This part closes the front end of a robot's conveyor deck, over sensors and wiring, and may be pushed with 500 N.

Datum: floor under the robot's centre, x forward, y left.

- Frame behind: lower flange, underside z 570.5, M4 threads at x 328, y 0 and ±200. Upper flange, z 636 to 638.5, edge at x 353.5. Both flanges end at y ±313, with corners cut along x + |y| = 625.
- Side rails: outer faces at y ±316, ending at x 285.
- Guide above: starts at z 640.3.
- Emergency stop: yellow disc of 45 mm at y 0, z 603, its face at x 355, on a plate of 70 x 54 mm behind this part.
- Two distance sensors at (319, ±295) look out at 45°. They need a clear height of 12 mm about z 581 and a wide view round the corner.

Corners must stay inside a circle of 930 mm as the robot turns. 300 a year.

One strip of 2 mm DC01 folds round the whole end: a front at x 356, a 45° face at each corner and short returns to x 286, where the rails end. The cut corners follow the frame and stay 449 mm from the centre, inside the 465 mm allowed.

The strip is 71.5 mm high, up to z 640. A foot folded inward goes under the lower flange and takes three M4 screws from below. The upper edge has no screws. It stands 0.5 mm ahead of the upper flange, so a hard push closes that gap and goes into the frame.

A 47 mm round window leaves 1 mm round the yellow disc. The stop's plate is welded on behind it, so the push on the button doesn't rest on loose screws.

Each sensor looks through a 12 mm slot that runs round the fold, 17 mm along the side and 29 mm along the corner face. All openings are laser-cut in the flat blank.

The model, in CadQuery:

```python
"""Front housing."""

import math

import cadquery as cq

AFT = (-1, 0, 0)
BOTH = (1, -1)
CLEAR = {3: 3.4, 4: 4.5, 5: 5.5, 6: 6.6, 8: 9}  # clearance holes, ISO 273 medium
HOUSING_T = 2
DECK_T = 2.5
DECK_Z = 568
DECK_TOP = 640
DECK_HALF_X, DECK_HALF_Y, DECK_CORNER = 356, 316, 43
WEB_X = 286
FLANGE_Z = DECK_Z + DECK_T
HOUSING_SCREWS = [(328, y) for y in (-200, 0, 200)]
CORNER_SLOT_Z, CORNER_SLOT_H, CORNER_SLOT_FLAT, CORNER_SLOT_SLANT = 581, 12, 17, 29
STOP_Z = 603
STOP_WINDOW_D = 47


def outline(inset, r):
    """A full-height block inside the housing's outer faces, with its upright bends rounded."""
    low = FLANGE_Z - HOUSING_T
    x, y = DECK_HALF_X - inset, DECK_HALF_Y - inset
    shift = inset * math.tan(math.pi / 8)
    short, flat = DECK_HALF_X - DECK_CORNER - shift, DECK_HALF_Y - DECK_CORNER - shift
    line = [(WEB_X, -y), (short, -y), (x, -flat), (x, flat), (short, y), (WEB_X, y)]
    return (
        cq.Workplane("XY", origin=(0, 0, low))
        .polyline(line)
        .close()
        .extrude(DECK_TOP - low)
        .edges("|Z and (not <X)")
        .fillet(r)
    )


def make_rear_housing():
    low, flat, fold = FLANGE_Z - HOUSING_T, DECK_HALF_Y - DECK_CORNER, 3 * HOUSING_T
    housing = outline(0, 2 * HOUSING_T).cut(outline(HOUSING_T, HOUSING_T))

    # leaves a relief at each end of the fold
    relief = cq.Workplane("XY", origin=(DECK_HALF_X - 3, 0, low)).box(
        4, 2 * (flat - 2), fold, centered=(False, True, False)
    )

    toe, bend = HOUSING_SCREWS[0][0] - 10, 2 * HOUSING_T
    foot = (
        cq.Workplane("XZ")
        .moveTo(toe, low)
        .lineTo(DECK_HALF_X - bend, low)
        .tangentArcPoint((DECK_HALF_X, low + bend), relative=False)
        .lineTo(DECK_HALF_X, low + fold)
        .lineTo(DECK_HALF_X - HOUSING_T, low + fold)
        .lineTo(DECK_HALF_X - HOUSING_T, low + bend)
        .tangentArcPoint((DECK_HALF_X - bend, low + HOUSING_T), relative=False)
        .lineTo(toe, low + HOUSING_T)
        .close()
        .extrude(flat - 2 - HOUSING_T, both=True)
    )

    screws = (
        cq.Workplane("XY", origin=(0, 0, low))
        .pushPoints(HOUSING_SCREWS)
        .circle(CLEAR[5] / 2)
        .extrude(HOUSING_T)
    )
    return housing.cut(relief).union(foot).cut(screws)


housing = make_rear_housing().cut(
    cq.Workplane("YZ", origin=(DECK_HALF_X, 0, STOP_Z)).circle(STOP_WINDOW_D / 2).extrude(-HOUSING_T)
)

for s in BOTH:  # the sensor slots run round the corners
    corner = (DECK_HALF_X - DECK_CORNER, s * DECK_HALF_Y, CORNER_SLOT_Z)
    for along, out, length in ((AFT, (0, s, 0), CORNER_SLOT_FLAT), ((1, -s, 0), (1, s, 0), CORNER_SLOT_SLANT)):
        r = CORNER_SLOT_H / 2
        slot = (
            cq.Workplane(cq.Plane(origin=corner, xDir=along, normal=out))
            .moveTo(0, -r)
            .lineTo(length - r, -r)
            .threePointArc((length, 0), (length - r, r))
            .lineTo(0, r)
            .close()
            .extrude(2 * HOUSING_T, both=True)
        )
        housing = housing.cut(slot)

result = housing
```
